Inside the short-circuit trip of a small breaker, a steel plunger 5 mm across and 16 mm long must slide freely within a live coil and be insulated from it. The part asked for guides that plunger and stops its return. Measured down from the flange of a fixed steel core, the core's body is 5.5 mm across and 2.7 mm long, is knurled to bite into plastic, and has to hold the part. The plunger rests with its lower end 22.3 mm down and rises 3.6 mm. Around the part are the coil, 7.4 mm inside, and a steel yoke leg with a 7.4 mm hole, 17.6 to 18.8 mm down. A rib of the case lies 23.35 mm down. A spring returns the plunger with 2.2 N falling to 1.2 N, so it lands with up to 1.7 x 3.6 = 6 mJ. The air is at -40 to 40 °C, and 400,000 parts are needed a year.

The plunger needs a smooth guide that is neither magnetic nor conductive, in a space only 7.4 mm across. I mould a closed tube in flame-retardant PBT with 30% glass, which takes up little moisture and so keeps its bore.

Outside it measures 7.2 mm, which leaves 0.1 mm all round in the coil and the yoke. The mould parts along the axis, and a slide forms the bore. That slide needs draft: 0.5° over 22.3 mm takes the bore from 5.5 mm at the mouth to 5.1 mm at the floor. The 5 mm plunger therefore still has about 0.05 mm on each side at its tightest point. The wide end suits the 5.5 mm core, which presses in. Its knurl does the holding, as the draft alone makes the bore only 0.05 mm tighter than the core at the core's lower end, and nothing at the mouth.

The floor is 1 mm thick and takes the returning plunger. It ends 0.05 mm above the case's rib, which backs it up, so the press fit does not have to bear the blows alone.

The model, in CadQuery:

```python
"""Coil tube. Z runs up its axis; the mouth, which meets the core's flange, is at Z = 0.2."""

import math

import cadquery as cq

DRAFT = 0.5
YOKE_TOP = 1
TUBE_D = 7.2
TUBE_BORE = 5.5
CORE_FLANGE = 0.8
CORE_FACE = -2.5
AIR_GAP = 3.6
PLUNGER_L = 16
TUBE_FLOOR = 1
PLUNGER_TOP = CORE_FACE - AIR_GAP

mouth, floor = YOKE_TOP - CORE_FLANGE, PLUNGER_TOP - PLUNGER_L
floor_r = TUBE_BORE / 2 - (mouth - floor) * math.tan(math.radians(DRAFT))

result = (
    cq.Workplane("XZ")
    .polyline([
        (0, floor - TUBE_FLOOR),
        (TUBE_D / 2, floor - TUBE_FLOOR),
        (TUBE_D / 2, mouth),
        (TUBE_BORE / 2, mouth),
        (floor_r, floor),
        (0, floor),
    ])
    .close()
    .revolve(360, (0, 0, 0), (0, 1, 0))
)
```
